- The wall of a tapered box column that faces a moving table.
- Datum: the column's front face (y = 0), its foot (z = 0).
- A foot plate lies at z = 0 and a cap plate at z = 1,948. Cross plates meet it at z = 650 and 1,300.
- The front wall is 12 thick and covers this wall's front edge. The back wall butts against its side away from the table; the column is 660 deep at the foot and 500 at the cap.
- The opposite wall is 530 away at the foot, outside to outside.
- The table's edge passes 45 from this wall; a block on that edge stops 120 in front of the column. Two fixed guard rails run along this wall, 9 away, at z = 183 and 408.
- A hollow bracket, 300 wide, closes against the outer side at y = 275, from z = 1,593 up. It must breathe into the column at 600 °C.
- Load: 5.5 kN sideways, 2.3 m above the foot.
- 80 a year.

This wall stays upright and flat, because a lean or a rib on the table side would use up the 45 mm, and beside the guard rails there are only 9. All the taper is in its rear edge.

It is laser-cut from 12 mm S235, welded and painted. The outline runs from y = 12, behind the front wall, to 660 at the foot and 500 at the cap, so the rear edge comes flush with the column's back.

Under the side load this wall works as a flange of the box: 5,500 × 2,298 / (518 × 648 × 12) = 3 MPa. The plate is there for stiffness.

One 14 mm hole at y = 275, z = 1,770 lies behind the hollow bracket and vents it into the column. It needs no drilling, as the laser cuts it with the outline.

CAD program (CadQuery, mm):

```python
"""Column inner, drawn flat: x is the brief's y, y is the brief's z, and the thickness is centred on z = 0."""

import cadquery as cq

KNEE_VENT = 14
COLUMN_Y = 10
COLUMN_H = 1948
COLUMN_T = 12
COLUMN_FOOT, COLUMN_HEAD = (530, 660), (375, 500)
KNEE_DROP = 355
KNEE_Y = 285

result = (
    cq.Workplane("XY")
    .workplane(offset=-COLUMN_T / 2)
    .polyline([(COLUMN_T, 0), (COLUMN_FOOT[1], 0), (COLUMN_HEAD[1], COLUMN_H), (COLUMN_T, COLUMN_H)])
    .close()
    .extrude(COLUMN_T)
    .faces(">Z")
    .workplane(origin=(KNEE_Y - COLUMN_Y, COLUMN_H - KNEE_DROP / 2, 0))
    .hole(KNEE_VENT)
)
```
